This is the housing of a three-jaw air gripper: cylinder, jaw guide and robot mount in one. Heights are from the base, angles from jaw 1.

- Flange: 34 mm spigot, under 2 high; on a 44 circle a 3 mm dowel at 330° and M4, through at 60/180/300°, from below at 0/120/240°.
- DIN 472 ring 34 x 1.5 at 2; cap Ø33.9, 3.5 to 7.1.
- Piston Ø31.85, 7.1 to 21.9 with its stroke; its seal sweeps 9 to 16.8.
- Shank Ø9.94 with O-ring 10 x 1.5; 472 N sideways near 23.
- Cam Ø14.5, arms 7.4 wide to radius 13.2, 28.7 to 39.2.
- Jaws at 0/120/240°: soles at 31, feet 14 x 5.48, necks 7.98; 300 N at each end.
- Cover Ø27.5 x 1.5, underside at 39.5; M2 at 60/180/300° on Ø21.
- Two M5 fittings; four magnetic switches, 6.2 wide.

Air 0.6 MPa, dry hall, robot-carried, within Ø60. 2,000 a year.

The housing is carried by a robot, and a magnet must be sensed through it, so I choose aluminium 6061-T6. An extruded bar brings the four switch grooves. It is sawn, turned from both ends and milled, then hard anodised to give the jaws a hard running face.

The wall above the piston is 6.5 mm thick. Its lower 3.6 mm guides the shank where the side force acts. The seal's groove and a 1 mm lip lie above.

The T-slots guide the necks, with 0.07 mm for coat and grease, and leave the feet 0.3 mm free at each side. Wells in their floors take the cam's arms.

Air enters through 1.5 mm drillings at heights 8 and 21.6, clear of the seal's path. The lower one opens on a ramp in the bore.

Bolt heads sink into pockets 8 mm wide and 9 mm deep. Beside the switch grooves these leave ribs of 0.5 mm, less at the top edge, which a knock can bend.

The part in FreeCAD (millimetres):

```python
"""Body."""

import FreeCAD as App
import Part
from FreeCAD import Vector
from math import cos, radians, sin, tan

body_d = 52
body_h = 41
rim_w = 2.5
rim_angle = 30
base_edge = 0.3
lead_in = 0.3  # chamfer on bores, pilots and what enters them
jaw_count = 3
jaw_angles = [360 / jaw_count * k for k in range(jaw_count)]
bolt_angles = [a + 180 / jaw_count for a in jaw_angles]
bolt_circle = 44
m4 = 4
m4_core = 3.3
m4_clear = 4.5
m4_mouth = 4.4
pocket_w = 8
pocket_depth = 9
pocket_edge = 0.4
base_thread_depth, base_drill_depth = 6, 8
dowel_d, dowel_depth, dowel_angle = 3, 3, 330  # 3 H9 for an ISO 2338 pin
dowel_drill_d, dowel_drill_depth = 2.8, 3.6
drill_point = 140
groove_spread = 20.5
groove_angles = [a + side * groove_spread for a in bolt_angles[:2] for side in (-1, 1)]
groove_w = 6.4
groove_mouth = 5.8  # between the lips that hold a switch
groove_floor_r = 20.2
groove_lip_r, groove_corner = 24, 0.4
ports = {"open": (285, 8), "close": (323, 22.5)}
m5 = 5
m5_core = 4.2
port_face_d = 10
port_face_r = 25
port_thread_depth, port_drill_depth = 5, 6.3
feed_d, feed_end_r = 1.5, 15
spigot_d, spigot_depth = 34, 2  # 34 H9 centring recess, which goes on as the cap's seat
ring_groove_d, ring_groove_w = 35.7, 1.6  # DIN 472 34 x 1.5
ring_t = 1.5
cap_t = 3.6
cap_end_play = 0.2  # lets the ring snap in at every tolerance; the air holds the cap against it
cap_lead = 0.6  # length of the ramps that the cap's seal passes
cap_z = spigot_depth + ring_t
seat_z = cap_z + cap_t + cap_end_play
bore_d = 32
bore_lead, bore_lead_angle = 1.5, 15  # the lower feed opens on this ramp, so its edge spares the piston's seal
rod_d = 10
guide_l = 3.6  # the shank's bearing, on the cylinder's side of the rod seal and where one jaw's force crosses the axis
rod_lip = 1  # the wall above the rod seal, which bears too
rod_gland = (12.6, 1.9)
piston_h = 9.5
boss_high = 0.3
stroke = 5.3  # gives each jaw its 4 after the play between cam and jaw is taken up
piston_z = cap_z + cap_t
wall_z = piston_z + piston_h + stroke
rod_gland_z = wall_z + guide_l
chamber_z = rod_gland_z + rod_gland[1] + rod_lip
feed_z = {"open": ports["open"][1], "close": wall_z - boss_high}  # the upper feed lies below its port's centre, at the cylinder's end
chamber_d = 17.4
jaw_w = 8  # 8 h9 finger seat
jaw_z = 31
foot_w = 14
foot_h = 5.5
slot_coat = 0.05  # room for the hard coat and the grease film
slot_side_play = 0.6  # the neck guides, the foot runs free at its sides
slot_relief_w, slot_relief_depth = 6, 0.4  # holds grease; the jaw's sole bears on each side of it
well_r = 12  # centre of the round end of the well that a cam arm sinks into
recess_d = 28
recess_edge = 0.4
cover_t = 1.5
screw_circle = 21
m2 = 2
m2_core = 1.6
m2_mouth = 2.2
screw_thread_depth, screw_drill_depth = 4.3, 5.3
cover_z = body_h - cover_t
ORIGIN = Vector(0, 0, 0)
UP = Vector(0, 0, 1)


def polar(r, angle, z=0):
    return Vector(r * cos(radians(angle)), r * sin(radians(angle)), z)


def both_sides(half):
    """An outline that is symmetric about its second axis, from its right half."""
    return half + [(-u, v) for u, v in reversed(half)]


def polygon(points):
    """A flat face with the given corners."""
    return Part.Face(Part.makePolygon(points + points[:1]))


def turned(points):
    """A solid of revolution about the Z axis, from its (radius, z) outline."""
    return polygon([Vector(x, 0, z) for x, z in points]).revolve(ORIGIN, UP, 360)


def slot_outline(start, end, radius, z):
    """A slot along X with round ends centred at start and end."""
    a, b = Vector(start, -radius, z), Vector(end, -radius, z)
    c, d = Vector(end, radius, z), Vector(start, radius, z)
    return Part.Wire([
        Part.LineSegment(a, b).toShape(),
        Part.Arc(b, Vector(end + radius, 0, z), c).toShape(),
        Part.LineSegment(c, d).toShape(),
        Part.Arc(d, Vector(start - radius, 0, z), a).toShape(),
    ])


def placed(hole, mouth, outward):
    """A hole with its mouth at a point, opening in the outward direction."""
    return hole.transformed(App.Placement(mouth, App.Rotation(UP, outward)).toMatrix())


def blind_hole(d, depth, core_d, core_depth, mouth_d):
    """A tapped or reamed hole from z = 0 downward, with its countersunk mouth, pilot and drill point."""
    point = core_d / 2 / tan(radians(drill_point / 2))
    return turned([(0, 0), (0, -core_depth - point), (core_d / 2, -core_depth), (core_d / 2, -depth), (d / 2, -depth),
                   (d / 2, (d - mouth_d) / 2), (mouth_d / 2, 0)])


def body_section():
    """The extruded section: a round bar with four switch grooves."""
    ramp = (groove_w - groove_mouth) / 2
    half = [(groove_w / 2, groove_floor_r), (groove_w / 2, groove_lip_r), (groove_mouth / 2, groove_lip_r + ramp), (groove_mouth / 2, body_d)]
    groove = polygon([Vector(u, v, 0) for u, v in both_sides(half)]).extrude(Vector(0, 0, body_h))
    # The bar's seam lies in a groove
    bar = Part.makeCylinder(body_d / 2, body_h).rotated(ORIGIN, UP, groove_angles[0])
    for angle in groove_angles:
        bar = bar.cut(groove.rotated(ORIGIN, UP, angle - 90))
    return bar.makeFillet(groove_corner, [e for e in bar.Edges if e.BoundBox.ZLength > body_h / 2])


r, rim_h, ramp = body_d / 2, rim_w * tan(radians(rim_angle)), bore_lead * tan(radians(bore_lead_angle))
ring_top, rod_gland_top = spigot_depth + ring_groove_w, rod_gland_z + rod_gland[1]
base_thread = blind_hole(m4, base_thread_depth, m4_core, base_drill_depth, m4_mouth)
dowel_hole = blind_hole(dowel_d, dowel_depth, dowel_drill_d, dowel_drill_depth, dowel_d + 2 * lead_in)
screw_thread = blind_hole(m2, screw_thread_depth, m2_core, screw_drill_depth, m2_mouth)
port_thread = blind_hole(m5, port_thread_depth, m5_core, port_drill_depth, m5 + lead_in)
body = body_section()

# Rim and base edge, their seams in a groove too
rim = turned([(r - rim_w, body_h), (r + rim_w, body_h - 2 * rim_h), (r + rim_w, body_h)])
base = turned([(r - base_edge, 0), (r + base_edge, 0), (r + base_edge, 2 * base_edge)])
for edge in (rim, base):
    body = body.cut(edge.rotated(ORIGIN, UP, groove_angles[0]))

# Spigot, ring groove, cap seat, cylinder, rod guide with its gland, cam chamber and cover recess
body = body.cut(turned([
    (0, 0), (spigot_d / 2 + lead_in, 0), (spigot_d / 2, cap_lead),
    (spigot_d / 2, spigot_depth), (ring_groove_d / 2, spigot_depth), (ring_groove_d / 2, ring_top),
    (spigot_d / 2 + lead_in, ring_top), (spigot_d / 2, ring_top + cap_lead),
    (spigot_d / 2, seat_z), (bore_d / 2 + ramp, seat_z), (bore_d / 2, seat_z + bore_lead),
    (bore_d / 2, wall_z), (rod_d / 2, wall_z),
    (rod_d / 2, rod_gland_z), (rod_gland[0] / 2, rod_gland_z), (rod_gland[0] / 2, rod_gland_top), (rod_d / 2, rod_gland_top),
    (rod_d / 2, chamber_z - lead_in), (rod_d / 2 + lead_in, chamber_z), (chamber_d / 2, chamber_z),
    (chamber_d / 2, cover_z - lead_in), (chamber_d / 2 + lead_in, cover_z),
    (recess_d / 2, cover_z), (recess_d / 2, body_h - recess_edge), (recess_d / 2 + recess_edge, body_h), (0, body_h),
]))

# T-slots, relieved along the middle of the floor, their lips chamfered
neck, foot, roof = (jaw_w + slot_coat) / 2, (foot_w + slot_side_play) / 2, jaw_z + foot_h + slot_coat / 2
floor = jaw_z - slot_coat / 2
half = [(slot_relief_w / 2, floor - slot_relief_depth), (slot_relief_w / 2, floor), (foot, floor),
        (foot, roof), (neck + lead_in, roof), (neck, roof + lead_in), (neck, body_h)]
t_slot = polygon([Vector(0, u, v) for u, v in both_sides(half)]).extrude(Vector(body_d, 0, 0))
for angle in jaw_angles:
    body = body.cut(t_slot.rotated(ORIGIN, UP, angle))

# Wells for the cam's arms
well = Part.Face(slot_outline(0, well_r, neck, chamber_z)).extrude(Vector(0, 0, floor - chamber_z))
for angle in jaw_angles:
    body = body.cut(well.rotated(ORIGIN, UP, angle))

# Bolt pockets, open to the side, and their through holes
pocket_start, pocket_end = bolt_circle / 2, bolt_circle / 2 + pocket_w
pocket = Part.Face(slot_outline(pocket_start, pocket_end, pocket_w / 2, body_h)).extrude(Vector(0, 0, -pocket_depth))
pocket_chamfer = Part.makeLoft([
    slot_outline(pocket_start, pocket_end, pocket_w / 2, body_h - pocket_edge),
    slot_outline(pocket_start, pocket_end, pocket_w / 2 + 2 * pocket_edge, body_h + pocket_edge),
], True, True)
bolt_hole = turned([(0, 0), (m4_clear / 2 + lead_in, 0), (m4_clear / 2, lead_in), (m4_clear / 2, body_h), (0, body_h)])
for angle in bolt_angles:
    body = body.cut(pocket.rotated(ORIGIN, UP, angle))
    body = body.cut(pocket_chamfer.rotated(ORIGIN, UP, angle))
    body = body.cut(bolt_hole.translated(polar(bolt_circle / 2, angle)))

# Base threads and dowel hole
for angle in jaw_angles:
    body = body.cut(placed(base_thread, polar(bolt_circle / 2, angle), Vector(0, 0, -1)))
body = body.cut(placed(dowel_hole, polar(bolt_circle / 2, dowel_angle), Vector(0, 0, -1)))

# Threads for the cover
for angle in bolt_angles:
    body = body.cut(screw_thread.translated(polar(screw_circle / 2, angle, cover_z)))

# Ports: spot face, thread and feed drilling
for name, (angle, z) in ports.items():
    outward = polar(1, angle)
    centre = polar(port_face_r, angle, z)
    body = body.cut(Part.makeCylinder(port_face_d / 2, port_face_d, centre, outward))
    body = body.cut(placed(port_thread, centre, outward))
    body = body.cut(Part.makeCylinder(feed_d / 2, port_face_r - feed_end_r, polar(feed_end_r, angle, feed_z[name]), outward))

result = body.removeSplitter()
Part.show(result)
```
